A medic turns a drone's hanging sample carrier by hand, and this hub is the turning half of that joint; it runs against six ribs in a fixed drum. The ribs run out to the drum's wall from a boss round the bolt, 15 mm across and flush with them. Count heights downward from those ribs: the drum's recess is 40.5 mm across and 2 mm deep, with an M4 bolt on its axis that pulls the hub up with about 40 N from a spring. Below hangs an 18 mm tube, through which the bolt pulls, whose top end is at 2 mm, and two 2.5 mm stay rods enter level from one side, 4.5 and 11 mm down, 2 mm to either side of the axis, with their ends 14 mm from it. The carrier weighs 0.8 kg loaded. Dry air; 3,000 a year.

The spring's 40 N is five times the carrier's 8 N, so the hub stays pressed to the ribs and friction holds its angle. A wide rim makes that friction count: it is 40 mm across, with 0.25 mm a side in the drum's recess. But the tube brings the pull in at the sleeve and web. If their top were level with the rim, the hub could bear there, at a radius of 10.8 mm or less instead of about 19 mm, and lose over 40% of its hold. So that top lies 0.3 mm lower, and only the rim touches the ribs.

The tube needs a long hold against swinging, so it is glued 18 mm deep into a central sleeve. A 1.7 mm web over its end carries the bolt's hole.

A solid block 20 mm high would sink and warp. The hub is a cup instead, with sleeve, rim and floor all about 1.8 mm thick. The stays pass through the outer wall and end in the hollow.

Glass-filled nylon is stiff enough for the thin rim. The mould is gated on the underside, which keeps the running face clean, and a slide forms the stays' holes.

The part in FreeCAD (millimetres):

```python
"""Swivel hub. z points up, and the drum's ribs lie at z = -39 (THRUST_Z)."""

import math
import FreeCAD as App
import Part
from FreeCAD import Vector

GLUE_GAP = 0.15  # on the diameter
PLATE_T = 2
THRUST_Z = -39
HUB_RELIEF = 0.3  # sleeve and web end this far below the rim, which alone touches the ribs
SWIVEL_HUB_D = 40
SWIVEL_HUB_LOW = -59
POST_D = 18
STAY_D = 2.5
STAY_START = 14
STAYS = [(2, -43.5), (-2, -50)]


def outline(corners):
    """A closed wire through corners (radius, height) or (radius, height, corner radius)."""
    points = [Vector(c[0], 0, c[1]) for c in corners]
    turns = []
    for k, point in enumerate(points):
        if len(corners[k]) < 3:
            turns.append([point])
            continue
        come = (point - points[k - 1]).normalize()
        go = (points[(k + 1) % len(points)] - point).normalize()
        turn = come.getAngle(go)
        inward = (go - come).normalize()
        radius = corners[k][2]
        run = radius * math.tan(turn / 2)
        turns.append([point - come * run, point + inward * (radius * (1 / math.cos(turn / 2) - 1)), point + go * run])
    edges = []
    for here, there in zip(turns, turns[1:] + turns[:1]):
        if len(here) == 3:
            edges.append(Part.Arc(*here).toShape())
        edges.append(Part.LineSegment(here[-1], there[0]).toShape())
    return Part.Wire(edges)


def turned(profile):
    """A profile (radius, height[, corner radius]) revolved about the z axis."""
    return Part.Face(outline(profile)).revolve(Vector(0, 0, 0), Vector(0, 0, 1), 360)


def tube_seat(d, floor, mouth):
    """A bonded tube's bore, from its shoulder to its chamfered mouth."""
    way, narrow = math.copysign(1, mouth - floor), (d + GLUE_GAP) / 2
    wide = narrow + abs(mouth - floor) * math.tan(math.radians(0.55))
    return turned([(0, floor), (narrow, floor), (wide, mouth - way * 0.4), (wide + 0.25, mouth), (0, mouth)])


r, sleeve, low = SWIVEL_HUB_D / 2, POST_D / 2 + 1.8, SWIVEL_HUB_LOW
hub = turned([
    (2.1, THRUST_Z - HUB_RELIEF),
    (sleeve, THRUST_Z - HUB_RELIEF),
    (sleeve + 0.25, low + 1.8, 0.6),
    (r - 2.05, low + 1.8, 0.6),
    (r - 1.8, THRUST_Z),
    (r, THRUST_Z),
    (r - 0.3, low, 1),
    (2.1, low),
])
hub = hub.cut(tube_seat(POST_D, THRUST_Z - PLATE_T, low))
for y, z in STAYS:
    hub = hub.cut(Part.makeCylinder((STAY_D + GLUE_GAP) / 2, r + 1 - STAY_START, Vector(STAY_START, y, z), Vector(1, 0, 0)))

result = hub
Part.show(result)
```
